- Carries cold refrigerant vapour and oil from a coil's header to the compressor. 1,500 a year.
- Datum, in mm: x from the cabinet's centreline, y from the frame's front, z from the ground.
- Starts at the header's 7/8 in elbow, (266, 152, 265), heading rearwards and 12° down.
- Ends in the compressor valve's 7/8 in socket, (−65, 863, 410), entering from above. The compressor stands on rubber.
- Passes a bulkhead at y 450 by a slot 42 wide, centred at x −65, z 742.
- Cabinet wall at x 285; deck above at z 798.
- Needs a level straight for a 70 long sensing bulb, with a 6.35 pressure tap after it in the flow, and another tap at z 562 facing the rear.
- 0.15 kg/s at 38 kg/m³, up to 16.2 bar. 10 mm of insulation goes round it from z 366 on the rise to just above the compressor's valve. The foot, 8 mm from the cabinet wall, stays bare and drips into a drain pan.

The pipe has to climb about half a metre, and the vapour must drag the oil up with it. In 22.2 mm tube with a 1.2 mm wall the bore is 309 mm², so the speed is 0.15 / (38 × 0.000309) = 12.8 m/s. A wider pipe would slow the climb and might leave oil behind.

From the header it dips, rises behind the coil to z 742, crosses level, goes through the bulkhead and drops to the compressor. The level run has about 230 mm of straight, enough for the bulb at x 140 and the first tap at x 40, after it in the flow. The long legs with four bends also let the compressor rock on its rubber.

Soft copper bends cold and brazes well. All four bends have a 45 mm radius, so one tool makes them. Hoop stress at 16.2 bar is 1.62 × 22.2 / 2.4 = 15 MPa. The two taps are 6.4 mm holes, drilled after bending.

CAD program (OpenSCAD, mm):

```openscad
// Suction pipe.

$fn = 96;

FLOOR = 85;
TILT = 12;
CHANNEL_X = 266;
PORT_Y = 30;
SUCTION_FOOT = 62;
SUCTION_Y = 180;
SUCTION_TOP = 575;
TAP_X = 40;
COMPRESSOR_AT = [145, 765];
COMPRESSOR_TURN = -25;
MOUNT_H = 20;
SUCTION_AT = [-232, 0, 275];
SUCTION = 22.225;
SUCTION_WALL = 1.2;
SUCTION_BEND = 45;
SENSOR_Z = 562;
TAP_HOLE = 6.4;
Y = [0, 1, 0];
EPS = 0.01;

COIL = [0, 80, 217];
COMPRESSOR = [COMPRESSOR_AT.x, COMPRESSOR_AT.y, FLOOR + MOUNT_H];

// a point of the tilted coil
function at_coil(x = 0, y = 0, z = 0) =
    COIL + [x, y * cos(TILT) + z * sin(TILT), z * cos(TILT) - y * sin(TILT)];

function turn_z(p, angle) =
    [p.x * cos(angle) - p.y * sin(angle), p.x * sin(angle) + p.y * cos(angle), p.z];

SUCTION_VALVE = COMPRESSOR + turn_z(SUCTION_AT, COMPRESSOR_TURN);
SUCTION_X = SUCTION_VALVE.x;
SUCTION_BAY_Y = SUCTION_VALVE.y;
SUCTION_TAP = [SUCTION_X, SUCTION_BAY_Y, SENSOR_Z];
ELBOW = at_coil(CHANNEL_X - 8, SUCTION_Y, SUCTION_TOP);
ALONG = at_coil(z = 1) - COIL;
TAPS = [[at_coil(TAP_X, SUCTION_Y, SUCTION_TOP), ALONG], [SUCTION_TAP, Y]];  // in the suction pipe: equaliser, transducer

// it drains the header at its foot, and is narrow enough to carry the oil up
SUCTION_PATH = [
    at_coil(CHANNEL_X, PORT_Y + 30, SUCTION_FOOT),
    at_coil(CHANNEL_X, SUCTION_Y, SUCTION_FOOT),
    ELBOW,
    [SUCTION_X, ELBOW.y, ELBOW.z],
    [SUCTION_X, SUCTION_BAY_Y, ELBOW.z],
    SUCTION_VALVE + [0, 0, 30]
];

function unit(v) = v / norm(v);
function way(points, i) = unit(points[i + 1] - points[i]);
function turn(points, i) = acos(way(points, i - 1) * way(points, i));

// how far a straight stops short of point i; it reaches EPS into a bend
function trim(points, i, radius, over) =
    i == 0 || i == len(points) - 1 ? -over : radius * tan(turn(points, i) / 2) - EPS;

module rod(start, way, d, length) {
    translate(start)
        rotate([0, atan2(norm([way.x, way.y]), way.z), atan2(way.y, way.x)])
            cylinder(d = d, h = length);
}

// the bend at a corner, from direction a to direction b
module bend(corner, a, b, d, radius) {
    angle = acos(a * b);
    inward = unit(b - a * (a * b));
    centre = corner - a * radius * tan(angle / 2) + inward * radius;
    x = -inward;
    z = cross(x, a);
    multmatrix([
        [x.x, a.x, z.x, centre.x],
        [x.y, a.y, z.y, centre.y],
        [x.z, a.z, z.z, centre.z],
        [0, 0, 0, 1]
    ])
        rotate_extrude(angle = angle)
            translate([radius, 0])
                circle(d = d);
}

// a solid run along the points, longer by over at both ends
module run(points, d, radius, over = 0) {
    for (i = [0 : len(points) - 2]) {
        first = trim(points, i, radius, over);
        last = trim(points, i + 1, radius, over);
        rod(points[i] + way(points, i) * first, way(points, i), d,
            norm(points[i + 1] - points[i]) - first - last);
    }
    for (i = [1 : len(points) - 2])
        bend(points[i], way(points, i - 1), way(points, i), d, radius);
}

module pipe(points, d, wall, radius) {
    difference() {
        run(points, d, radius);
        run(points, d - 2 * wall, radius, over = 1);
    }
}

difference() {
    pipe(SUCTION_PATH, SUCTION, SUCTION_WALL, SUCTION_BEND);
    for (tap = TAPS)
        rod(tap[0], tap[1], TAP_HOLE, SUCTION);
}
```
